- The turning root of a robot hand's thumb: it takes the grip from the reducer and passes through a wet seal.
- Datum: hinge axis; z from the hand's middle.
- Reducer output at z 8: spigot 8 x 3, four M2.5 threads on a 17 circle.
- Far bearing 8 x 16 x 5, from z -34 to -29.
- The hand's shell is open from z -24.5 to 3.5. A lip seal round this opening runs on a 33.6 cylinder.
- The thumb's foot is 16.6 wide, from z -17.6 to 3, with two M3 screws at -12.5 and -2.5.
- A 3 mm stop pin runs in a slot 11.5 from the axis at the bearing's end.
- The thumb's 2 mm lead has a plug that needs a 6 mm hole. A slit silicone sleeve, 6 x 2 x 6, is then glued into the hole round the lead and keeps the water out.
- Turns 70°. Grip: 35 N, 95 mm out. Hot rinse water outside. Two per year.

The seal decides the shape: a smooth drum of 33.6 wherever the lip runs. The flat for the thumb's foot runs only from z -24 to 3.2, so it ends short of the opening at both ends. Cut 2.3 deep, it is 17 wide, just more than the foot.

The grip's moment is 35 x 0.095 = 3.3 N m. The foot tips over the flat's edge, 8.3 from the screws, so they share at most 400 N. Their M3 threads are 11 deep. At the reducer the four M2.5 screws see 97 N each. Their heads sit 21.5 down in the drum, so 20 mm screws reach.

The lead's 6 mm hole crosses at a slant between those head holes and leaves webs of 0.5 mm, which I accept as they carry little. The drum is turned from aluminium bar with its 8 mm journal; flat and threads follow on the mill.

The part in build123d (millimetres):

```python
"""Thumb spool. Built on the hinge, with its flat on +x."""

import math
from build123d import *

LEAD_IN = 0.5
PLAY = 0.02
GRIP = 0.02
CLEAR = {2: 2.4, 2.5: 2.9, 3: 3.4, 4: 4.5, 5: 5.5, 6: 6.6, 8: 9}  # ISO 273
CAP_HEAD = {2: 3.8, 2.5: 4.5, 3: 5.5, 4: 7, 5: 8.5, 6: 10, 8: 13}  # ISO 4762
BEARINGS = {"608": (8, 22, 7), "688": (8, 16, 5), "6800": (10, 19, 5), "6803": (17, 26, 5), "6804": (20, 32, 7), "6900": (10, 22, 6)}  # sealed on both sides
PIN = 3
MINI = {11: dict(d=40, length=21.5, out=30, opcd=23, om=2.5, angles=(30, 150, 210, 330), pcd=32, m=3, pilot=16, shaft=5, reach=14.5),
        8: dict(d=33, length=22, out=22, opcd=17, om=2.5, angles=(45, 135, 225, 315), pcd=26, m=2, pilot=14, shaft=3, reach=13.5)}
SPIGOT = 8  # centring spigot on a mini unit's output
FRAME_HALF = 30
DRIVE_T = 5
SPOOL_D = 33.6
SPOOL_FLAT = 14.5
FLAT_SPAN = (-24, 3.2)
SPOOL_SCREWS_Z = (-12.5, -2.5)
SPOOL_LEAD = (-21, -24)
SPOOL_BUSH = (6, 2, 6)
THUMB_STOP_R = 11.5
CUT = Mode.SUBTRACT
UP = (Align.CENTER, Align.CENTER, Align.MIN)
ACROSS = Rot(0, 90, 0)


def polar(r, angle, centre=(0, 0)):
    return centre[0] + r * math.cos(math.radians(angle)), centre[1] + r * math.sin(math.radians(angle))


def outline(circles, grow=0):
    """The face inside a string drawn counterclockwise round circles (x, y, r); a negative r is a hollow corner."""
    circles = [(Vector(x, y), r + grow) for x, y, r in circles]
    runs = []
    for (a, ra), (b, rb) in zip(circles, circles[1:] + circles[:1]):
        out = Vector(*polar(1, math.degrees(math.atan2((b - a).Y, (b - a).X) - math.acos((ra - rb) / (b - a).length))))
        runs.append((a + out * ra, b + out * rb))
    edges = []
    for (p, q), (r, _) in zip(runs, runs[1:] + runs[:1]):
        edges.append(Edge.make_line(p, q))
        if (r - q).length > 1e-6:
            edges.append(Edge.make_tangent_arc(q, q - p, r))
    return Face(Wire(edges))


def oblong(x0, x1, y0, y1, r=0):
    return outline([(x0 + r, y0 + r, r), (x1 - r, y0 + r, r), (x1 - r, y1 - r, r), (x0 + r, y1 - r, r)])


def pad(face, z0, z1, mode=Mode.ADD, at=Pos()):
    extrude(at * Pos(0, 0, z0) * face, amount=z1 - z0, dir=Plane(at).z_dir, mode=mode)


def disc(d, z0, z1, points=((0, 0),), mode=Mode.ADD, at=Pos()):
    with Locations(*[at * Pos(x, y, min(z0, z1)) for x, y in points]):
        Cylinder(d / 2, abs(z1 - z0), align=UP, mode=mode)


def holes(d, z0, z1, points=((0, 0),), at=Pos()):
    disc(d, z0, z1, points, CUT, at)


def counterbores(m, z0, z1, depth, points):
    """For ISO 4762 screws that go in at z0."""
    holes(CLEAR[m], z0, z1, points)
    holes(CAP_HEAD[m] + 0.5, z0, z0 + math.copysign(depth, z1 - z0), points)


def cross_holes(d, depth, places):
    """Holes that run down the z of each place."""
    for place in places:
        holes(d, 0, -depth, at=place)


def turned(*corners, at=Pos()):
    """Revolves an outline of (diameter, z), or (diameter, z, chamfer), about z."""
    points = [Vector(c[0] / 2, 0, c[1]) for c in corners]
    path = []
    for k, (corner, p) in enumerate(zip(corners, points)):
        path += [p + (q - p).normalized() * corner[2] for q in (points[k - 1], points[(k + 1) % len(points)])] if len(corner) > 2 else [p]
    add(at * Solid.revolve(Face(Wire.make_polygon(path)), 360, Axis.Z))


def mini_bolts(size):
    return [polar(MINI[size]["opcd"] / 2, a) for a in MINI[size]["angles"]]


SPOOL_FROM = 1 - FRAME_HALF
SPOOL_TO = FRAME_HALF - MINI[8]["length"]
SPOOL_LEAD_AT = Pos(SPOOL_FLAT, 0, SPOOL_LEAD[0]) * Rot(0, 90 - math.degrees(math.atan2(SPOOL_LEAD[0] - SPOOL_LEAD[1], SPOOL_FLAT + SPOOL_D / 2)), 0)

d, end, face = BEARINGS["688"][0] - PLAY / 2, 1 - FRAME_HALF - DRIVE_T, SPOOL_FROM + 0.5
with BuildPart() as spool:
    turned((0, end), (d, end, LEAD_IN), (d, SPOOL_FROM), (10.4, SPOOL_FROM), (10.4, face), (SPOOL_D, face, LEAD_IN), (SPOOL_D, SPOOL_TO, LEAD_IN),
           (SPIGOT + PLAY, SPOOL_TO, 0.3), (SPIGOT + PLAY, SPOOL_TO - 4), (0, SPOOL_TO - 4))
    counterbores(2.5, face, SPOOL_TO, SPOOL_TO - face - 15, mini_bolts(8))
    holes(PIN - GRIP, face, face + 7.5, [(0, THUMB_STOP_R)])
    pad(oblong(SPOOL_FLAT, 30, -30, 30), *FLAT_SPAN, CUT)
    cross_holes(3, 11, [Pos(SPOOL_FLAT, 0, z) * ACROSS for z in SPOOL_SCREWS_Z])
    holes(SPOOL_BUSH[0], 1, -SPOOL_D, at=SPOOL_LEAD_AT)

result = spool.part
```
